This is the front end of a horizontal, water-jacketed vacuum chamber, against which the door shuts.

- Behind it, it joins the inner shell (914.4 mm bore, 927.1 outside) and the jacket (962.5 inside, 972 outside). Water at 3 bar runs between them.
- The door's flange is 1,067 mm across. Its rubber O-ring, 946 mm inside with a 6.99 mm cord, is squeezed by only 1.24 mm and must stay cool.
- Four M20 door bolts, on the diagonals of a 1,024 mm circle, reach 20 mm behind the seal face. Each pulls with 23 kN at 1.3 bar gauge.
- A switch sits in line behind each bolt, in an M20 bush 7 mm long, and senses the bolt's end.
- Three clamp brackets and the door's hinge plates are fixed to its rim.
- Full vacuum inside in every cycle.
- Yearly need: 12.

The part must seal, hold four bolts and close the water jacket. A ring flame-cut from P355 plate and turned does this, and it welds well to shell and jacket.

It is 32 mm thick. The bolt takes 20 mm and the switch's bush 7, which leaves 5 mm between them. Both have the same thread, so one M20 hole tapped right through serves bolt and switch.

The holes lie outside the seal, by (1,024 − 20 − 960) / 2 = 22 mm, so their threads needn't be tight. The O-ring, 946 to 960 mm across, lies straight in front of the water, which fills the space from 927 to 962 mm and cools the face from behind.

Welding pulls a ring out of flat, and the O-ring has just 1.24 mm of squeeze to make up for it. The face is therefore cut, and the holes tapped, only after the finished chamber has been stress-relieved. The bore has a 4 mm chamfer in front.

The part in OpenSCAD (millimetres):

```openscad
// Chamber flange.

$fn = 360;

flange_d = 1067;
flange_t = 32;
bore = 914.4;
door_bolt_circle = 1024;
door_bolts = 4;
door_bolt_hole_d = 20;
eps = 0.01;

// Holes on a bolt circle; they straddle the centre lines.
module bolt_holes(circle_d, count, d, z0, z1) {
    for (k = [0 : count - 1])
        rotate([0, 0, (k + 0.5) * 360 / count])
            translate([circle_d / 2, 0, z0 - eps])
                cylinder(d = d, h = z1 - z0 + 2 * eps);
}

// Revolves a profile of [diameter, z] about z.
module turned(points) {
    rotate_extrude()
        polygon([for (p = points) [p[0] / 2, p[1]]]);
}

difference() {
    turned([
        [bore, -flange_t],
        [flange_d - 3, -flange_t],
        [flange_d, 1.5 - flange_t],
        [flange_d, -1.5],
        [flange_d - 3, 0],
        [bore + 8, 0],
        [bore, -4]
    ]);
    bolt_holes(door_bolt_circle, door_bolts, door_bolt_hole_d, -flange_t, 0);
}
```
